The last gear of a robot's forearm drive: it turns the hollow forearm tube. Depths are from the tube's shoulder, rearward.

- Tube: a 110 mm tail passes through the wheel. The shoulder has sixteen M8 threads on a 130 mm circle, for class 12.9 screws 30 mm long, and an 8 mm dowel at the same radius, midway between two threads, standing out 10 mm.
- A shim ring, 150 to 166 mm, must be pressed against the rear bearing's inner ring. The fixed outer ring, 210 mm across, ends 1 mm before the shoulder.
- Pinion: module 3, 13 teeth, 25°, shift +0.2, at 169.5 mm centres. Its teeth span depths 0 to 48. Right behind them, from depth 48, its shaft carries a wheel 223 mm across, which reaches over this one.
- Torque: 1,263 N m rated, 3,000 N m peak. Oil bath.
- Flanks cannot be ground; centres are adjustable by 0.3 mm.
- 2,000 a year.

Centres of 169.5 mm and module 3 give 100 teeth, with a shift of −0.2 to match the pinion. Peak tooth force is 3,000 / 0.15 = 20 kN, so the face is 44 mm wide, 2 mm inside the pinion at each end, and so 2 mm clear of the wheel behind.

The wheel is 16MnCr5, turned, hobbed and case-hardened. Its teeth are thinned by 0.2 mm to leave room for hardening distortion, and the adjustable centres take that up again. The bore has only 0.04 mm of play on the tail, so bore and hub face are hard-turned after hardening, with the wheel set true by its teeth.

Only a hub face of 166 mm touches shoulder and shim. The rim stands back 2 mm, which leaves 3 mm to the fixed bearing ring.

The web is 16 mm thick under the screws and 14 mm from the hub face out to the rim, and the space inside the rim is turned out to save mass. Sixteen M8 screws at 29 kN and a friction of 0.12 hold 16 × 29 × 0.12 × 0.065 = 3.6 kN m. The dowel only sets the angle, so its hole is 8.2 mm and 11 mm deep.

CAD program (CadQuery, mm):

```python
"""Axis 4 wheel."""

import math
import cadquery as cq


def polar(radius, angle):
    return radius * math.cos(math.radians(angle)), radius * math.sin(math.radians(angle))


class Gear:
    """Backlash is by how much each tooth is thinned."""

    def __init__(self, module, teeth, shift, z0, z1, pressure=20, backlash=0.1):
        self.module = module
        self.teeth = teeth
        self.shift = shift
        self.z0 = z0
        self.z1 = z1
        self.pressure = pressure
        self.backlash = backlash

    @property
    def tip(self):
        return self.module * (self.teeth / 2 + 1 + self.shift)

    @property
    def root(self):
        return self.tip - 2.25 * self.module


CLOCKING_PLAY = 0.2
ROLL_WHEEL = Gear(3, 100, -0.2, 2, 46, 25, 0.2)

bolt_circle, bolt_count, bolt_bore, grip = 130, 16, 9, 16
dowel_d, dowel_length = 8, 20
blank_radius = ROLL_WHEEL.root - 0.05
ROLL_WHEEL_BLANK = ((56, 0), (83, 0), (83, ROLL_WHEEL.z0), (blank_radius, ROLL_WHEEL.z0), (blank_radius, ROLL_WHEEL.z1), (134, ROLL_WHEEL.z1), (130, grip),
                    (55.02, grip), (55.02, 1))


def clocked(d, length, radius, angle):
    """The hole that goes over a clocking dowel."""
    return cq.Workplane("XY").pushPoints([polar(radius, angle)]).circle((d + CLOCKING_PLAY) / 2).extrude(length / 2 + 1)


def teeth(gear):
    """A rim of involute teeth; a tooth stands on +x."""
    pitch, pressure = gear.module * gear.teeth / 2, math.radians(gear.pressure)
    base = pitch * math.cos(pressure)
    thick = gear.module * (math.pi / 2 + 2 * gear.shift * math.tan(pressure)) - gear.backlash

    def flank(r, side, tooth):
        roll = math.acos(min(1, base / r))
        return polar(r, tooth * 360 / gear.teeth + side * math.degrees(thick / 2 / pitch + math.tan(pressure) - pressure - math.tan(roll) + roll))

    low, middle, tip = gear.root, 0.55 * gear.root + 0.45 * gear.tip, gear.tip
    rim = cq.Workplane("XY", origin=(0, 0, gear.z0)).moveTo(*flank(low, -1, 0))
    for k in range(gear.teeth):
        if k:
            rim = rim.lineTo(*flank(low, -1, k))
        rim = (
            rim.threePointArc(flank(middle, -1, k), flank(tip, -1, k))
            .lineTo(*flank(tip, 1, k))
            .threePointArc(flank(middle, 1, k), flank(low, 1, k))
        )
    return rim.close().moveTo(0, 0).circle(gear.root - 2).extrude(gear.z1 - gear.z0)


bolt_holes = cq.Workplane("XY").polarArray(bolt_circle / 2, 0, 360, bolt_count).circle(bolt_bore / 2).extrude(grip)

wheel = (
    cq.Workplane("XZ")
    .polyline(ROLL_WHEEL_BLANK)
    .close()
    .revolve(360, (0, 0), (0, 1))
    .cut(bolt_holes)
    .cut(clocked(dowel_d, dowel_length, bolt_circle / 2, 180 / bolt_count))
    .union(teeth(ROLL_WHEEL))
)

result = wheel
```
